Each arm of a gym press turns on one of these, which stands still while the arm's hub turns round it; the yearly number is 600. Measured from its middle, two ball bearings of 25 mm bore and 15 mm width have their inner faces at ±48 mm. A 1 mm shim follows each, and then fixed supports bored 25.03 mm, from ±64 to ±85 mm. A cover on each support's outer face is held by an M12 screw that enters the shaft, and the two screws must clamp supports, shims and inner races together. The races' own shoulders are 33.6 mm across. Each bearing brings up to 3 kN, and chalk and sweat are about.

The clamping needs something solid between the inner races. The shaft has a 32 mm middle, 96 mm long, whose ends are the two shoulders. At 32 mm they bear well on the races and stay inside their 33.6 mm outside.

The journals are 24.98 mm, a sliding fit in bearings and supports. The total length is 164 mm, so each end stops 3 mm inside its support's outer face. The cover then presses on the support and never bottoms on the shaft. Each end is tapped M12, 28 mm deep.

From a bearing's middle to the middle of its support is 19 mm: 3 kN x 19 mm over 1.45 cm³, with the tapped hole taken off, is 39 MPa. C45 carries that easily. It is turned from bright bar in a collet, with 1 mm chamfers to lead the bearings on, and blackened, which keeps the journals to size.

CAD program (CadQuery, mm):

```python
"""Shaft."""

import cadquery as cq

HUB_LENGTH = 126
BEARING_W = 15
BEARING_SPAN = HUB_LENGTH - 2 * BEARING_W
SHAFT_D, SHAFT_SHOULDER, SHAFT_LENGTH, SHAFT_THREAD, SHAFT_TAP = 24.98, 32, 164, 12, 28

shoulder = cq.Workplane("XY").circle(SHAFT_SHOULDER / 2).extrude(BEARING_SPAN / 2, both=True)

result = (
    cq.Workplane("XY")
    .circle(SHAFT_D / 2)
    .extrude(SHAFT_LENGTH / 2, both=True)
    .faces("<Z or >Z")
    .edges()
    .chamfer(1)
    .union(shoulder)
    .faces(">Z")
    .workplane()
    .hole(SHAFT_THREAD, SHAFT_TAP)
    .faces("<Z")
    .workplane()
    .hole(SHAFT_THREAD, SHAFT_TAP)
)
```
